- Sound must reach a camera's microphone only through the pinhole in its shell, not from the speaker inside the same head.
- The microphone is a round capsule, 4 mm across and 1.5 mm high, soldered to a circuit board.
- Facing it, 2.4 mm from the board and on the same axis, the shell has a flat seat 5.4 mm across. A sound duct opens in its middle, 3.2 mm wide.
- This piece joins capsule and seat. It goes on to the capsule by hand before the board is screwed down, and must stay on while the board is turned over.
- The screws set the 2.4 mm gap, give or take moulding tolerances.
- Make 200,000 a year, one for each camera.

A plain tube does it. It has no top or bottom and fits at any turn, so the line can't put it on wrongly.

Silicone, pressed in a mould, is soft enough to seal under the light squeeze of the board's screws and also damps what the shell carries from the speaker. The tube is 2.75 mm long for a gap of 2.4 mm. The 0.35 mm of squeeze takes up the tolerances and shuts both ends.

The bore is 3.75 mm, a quarter of a millimetre under the capsule's diameter, so the tube grips and stays on when the board is turned over. Its outside matches the 5.4 mm seat, which leaves a wall of about 0.8 mm. Both ends of the bore have a 0.2 mm chamfer to lead the capsule in. That still leaves a sealing face 0.6 mm wide, wholly outside the 3.2 mm duct.

The model, in OpenSCAD:

```openscad
// Microphone boot. Grips the microphone and seals it to its flat seat in the shell; it fits at any turn and either way up.

$fn = 96;

BOOT_SQUEEZE = 0.35;
BOOT_SEAT = 19.9;
BOOT_D = 5.4;
BOOT_BORE_D = 3.75;
BOOT_CHAMFER = 0.2;
EMITTER_BACK = 16.5;
EMITTER_T = 1;
EMITTER_FRONT = EMITTER_BACK + EMITTER_T;

module boot() {
    r = BOOT_D / 2;
    bore_r = BOOT_BORE_D / 2;
    h = BOOT_SEAT - EMITTER_FRONT + BOOT_SQUEEZE;
    c = BOOT_CHAMFER;

    rotate_extrude()
        polygon([
            [bore_r + c, 0],
            [r, 0],
            [r, h],
            [bore_r + c, h],
            [bore_r, h - c],
            [bore_r, c]
        ]);
}

boot();
```
